We need the hub for a drive wheel, with a polyurethane tyre moulded onto it. The finished tyre is 195 mm in diameter and 50 mm wide and wants an even tread layer of 7 to 8 mm.

Datum is the wheel's mid-plane, outboard positive. The gearbox flange, 80 mm across, has its face at -15, a 39.95 mm spigot standing 5 mm out of it, and eight M6 threads on a 63 mm circle, 13 mm deep. Behind the wheel is a suspension plate with its face at -30; M8 screw heads stand out of it to -22 and reach a diameter of 119 mm. Nothing may stand beyond +26. The wheel carries up to 3 kN and 120 Nm, indoors, and is changed from outside. Two per robot: 400 a year.

The tyre must not creep off sideways, so its seat is stepped: a rib 180 mm in diameter and 36 mm wide on a 150 mm body. The tyre gets an even 7.5 mm over the rib and wraps down 15 mm on both sides of it.

Inside, a hollow 130 mm across and 10 mm deep brings the hub onto the flange at -15 and clears the M8 heads by 5.5 mm all round. A 40 mm pilot centres the wheel, and eight M6 screws hold it. At 120 Nm each takes 120/(8 x 0.0315) = 476 N.

From outside, eight drop-shaped pockets go down to a 16 mm web. Each has a screw in its narrow end, so the pockets save weight and give access for the key. About 17 mm of metal stays between them at their wide ends.

I turn it from 6061-T6 and mill the pockets; a casting would still need the seat, pilot and rib machined.

The model, in OpenSCAD:

```openscad
// Wheel hub.

$fn = 192;
eps = 0.01;

CLEAR_M6 = 6.6;  // ISO 273, medium
LEAD_IN = 0.5;
WHEEL_W = 50;
HUB_D = 150;
HUB_DISH = [138, 2];  // diameter, depth
POCKET_OUTER = 53;
POCKET_R = [6.5, 12];
POCKET_FLOOR = 1;
HUB_HOLLOW = [130, 10];  // diameter, depth
HUB_PILOT = 40;
WHEEL_PCD = 63;
HUB_RIB = [180, 36];  // knurled; the tyre is an even skin round it
WHEEL_SCREWS = 8;

half = WHEEL_W / 2;
seat = HUB_HOLLOW[1] - half;

module rod(d, z0, z1) {
    translate([0, 0, z0])
        cylinder(d = d, h = z1 - z0);
}

// One drop-shaped pocket of the wheel, on +x; a wheel screw sits in its narrow end.
module pocket_outline() {
    hull() {
        translate([WHEEL_PCD / 2, 0]) circle(POCKET_R[0]);
        translate([POCKET_OUTER, 0]) circle(POCKET_R[1]);
    }
}

// Pilot bore with a lead-in chamfer at its mouth.
module pilot() {
    rod(HUB_PILOT, seat - eps, seat + 6);
    translate([0, 0, seat - eps])
        cylinder(r1 = HUB_PILOT / 2 + LEAD_IN + eps,
                 r2 = HUB_PILOT / 2 - eps,
                 h = LEAD_IN + 2 * eps);
}

module hub() {
    difference() {
        union() {
            rod(HUB_D, -half, half);
            cylinder(d = HUB_RIB[0], h = HUB_RIB[1], center = true);
        }
        rod(HUB_DISH[0], half - HUB_DISH[1], half + eps);
        rod(HUB_HOLLOW[0], -half - eps, seat);
        pilot();
        for (k = [0 : WHEEL_SCREWS - 1])
            rotate([0, 0, 360 * k / WHEEL_SCREWS]) {
                translate([0, 0, POCKET_FLOOR])
                    linear_extrude(height = half)
                        pocket_outline();
                translate([WHEEL_PCD / 2, 0, 0])
                    rod(CLEAR_M6, seat - eps, POCKET_FLOOR + eps);
            }
    }
}

hub();
```
